A micro servo's motor turns fast and weakly; this gear makes the first reduction and hands on to the second. Heights are from its underside.

- Axle: a fixed steel pin, 0.8 mm across, on which it spins at up to 7,700 rpm.
- Driven by a 9-tooth pinion, module 0.15, shift +0.42, at 4.0 mm centres, from -0.1 to 1.8. Reduction 44:9.
- Drives a 44-tooth wheel, module 0.15, shift -0.25, at 4.15 mm centres, from 1.15 to 1.95. Reduction 44:11.
- A 1.3 mm shaft stands 4.15 mm from its axis, up to height 1.15, and must not be touched.
- It rests on a fixed boss 2.0 mm across; round that, a deck lies 0.2 mm lower. The next gear's hub on the pin begins at 2.15.
- Torque in a stall: 0.8 mN m.
- Quantity: 500,000 a year.

The neighbouring shaft settles the wheel's size. Its surface lies 4.15 - 0.65 = 3.5 mm from this axis. Forty-four teeth of module 0.15 with a shift of -0.25 reach 3.41 mm, which leaves 0.09 mm.

The load is light: 0.8 / 3.3 = 0.24 N at the wheel's teeth, so 0.8 mm of width is enough. The 11-tooth pinion above has a shift of +0.42 and keeps 0.29 mm of wall round the bore. It rises to 2.0 mm, just past the wheel that it drives, and a plain hub end at 2.1 mm takes the thrust.

Injection-moulded acetal gives fine teeth and runs well on the steel pin, with 0.02 mm of play. Three gates spread the melt evenly round the wheel. Each lies in a dimple 0.25 mm deep, and its stub stays 0.1 mm below the surface.

The model, in CadQuery:

```python
"""Reduction gear."""

import math
import cadquery as cq

HIGH_SEAM = 10.2
LEAD_IN, TIP_CHAMFER = 0.15, 0.1
SLIP = 0.05
DECK = HIGH_SEAM - 0.9
PRESSURE_ANGLE = 20
DEDENDUM, ROOT_ROUND, BACKLASH = 1.25, 0.3, 0.1  # in modules
WHEEL = (0.15, 44, -0.25, 1)
FIRST_PINION = (0.15, 11, 0.42, 1)
WHEEL_W = 0.8
WHEEL_GAP = 0.35  # from one wheel to the next above it
BORE_PLAY = 0.02
THRUST_H = 0.2
FIRST_Z = DECK + THRUST_H
SECOND_Z = FIRST_Z + WHEEL_W + WHEEL_GAP
FIRST_L = 2.1
HUB_WALL = 0.25
GATES, GATE_R, GATE_D, STUB_H = 3, 1.8, 0.4, 0.15
DIMPLE_D, DIMPLE_H = 1.2, 0.25  # the gates' stubs stay sunk in these
PIN_D = 0.8


def polar(radius, angle):
    return radius * math.cos(math.radians(angle)), radius * math.sin(math.radians(angle))


def bore(diameter, depth, lead_in=LEAD_IN):
    """A flat-bottomed hole that runs down from the origin, with a chamfer at its mouth."""
    return (
        cq.Workplane("XZ")
        .polyline([(0, 0), (0, -depth), (diameter / 2, -depth), (diameter / 2, -lead_in), (diameter / 2 + lead_in, 0)])
        .close()
        .revolve(360, (0, 0), (0, 1))
    )


def dimples():
    """The hollows in a gear's underside, each round the stub of a gate."""
    stub_z = DIMPLE_H - STUB_H
    dimple = (
        cq.Workplane("XZ")
        .polyline([
            (0, 0),
            (DIMPLE_D / 2, 0),
            (DIMPLE_D / 2 - TIP_CHAMFER, DIMPLE_H),
            (GATE_D / 2, DIMPLE_H),
            (GATE_D / 2, stub_z),
            (0, stub_z),
        ])
        .close()
        .revolve(360, (0, 0), (0, 1))
        .val()
    )
    return cq.Workplane("XY").polarArray(GATE_R, 0, 360, GATES).eachpoint(lambda loc: dimple.moved(loc))


def teeth(gear):
    """A spur gear's outline with a tooth on +x: involute flanks and fully rounded roots."""
    module, count, shift, addendum = gear
    pressure = math.radians(PRESSURE_ANGLE)
    pitch_r = module * count / 2
    base_r = pitch_r * math.cos(pressure)
    tip_r = pitch_r + module * (shift + addendum)
    root_r = pitch_r + module * (shift - DEDENDUM)
    form_r = max(root_r + module * ROOT_ROUND, base_r)
    thickness = module * (math.pi / 2 + 2 * shift * math.tan(pressure) - BACKLASH / 2)

    def half_angle(radius):
        roll = math.acos(base_r / radius)
        return math.degrees(thickness / (2 * pitch_r) + math.tan(pressure) - pressure - math.tan(roll) + roll)

    radii = [form_r + (tip_r - form_r) * part for part in (0, 0.15, 0.35, 0.65, 1)]
    step = 360 / count
    outline = cq.Workplane("XY").moveTo(*polar(form_r, -half_angle(form_r)))
    for k in range(count):
        rising = [polar(r, k * step - half_angle(r)) for r in radii]
        falling = [polar(r, k * step + half_angle(r)) for r in reversed(radii)]
        outline = (
            outline
            .threePointArc(rising[1], rising[2])
            .threePointArc(rising[3], rising[4])
            .threePointArc(polar(tip_r, k * step), falling[0])
            .threePointArc(falling[1], falling[2])
            .threePointArc(falling[3], falling[4])
            .threePointArc(polar(root_r, (k + 0.5) * step), polar(form_r, (k + 1) * step - half_angle(form_r)))
        )
    return outline.close()


def compound_gear(wheel, width, pinion, pinion_top, axle_d, hub, plug=0):
    # A wheel and a pinion on a hub (bottom, top), whose plain ends are the thrust faces; with plug at 0, as here, the bore runs right through
    bottom, top = hub
    hole = (
        bore(axle_d + BORE_PLAY, top - plug - bottom, SLIP)
        .rotate((0, 0, 0), (1, 0, 0), 180)
        .translate((0, 0, bottom))
    )
    return (
        teeth(wheel).extrude(width)
        .union(teeth(pinion).extrude(pinion_top))
        .union(cq.Workplane("XY", origin=(0, 0, bottom)).circle(axle_d / 2 + HUB_WALL).extrude(top - bottom))
        .cut(hole)
    )


# The first gear, on the pin
gear = compound_gear(WHEEL, WHEEL_W, FIRST_PINION, SECOND_Z + WHEEL_W + SLIP - FIRST_Z, PIN_D, (0, FIRST_L))

result = gear.cut(dimples())
```
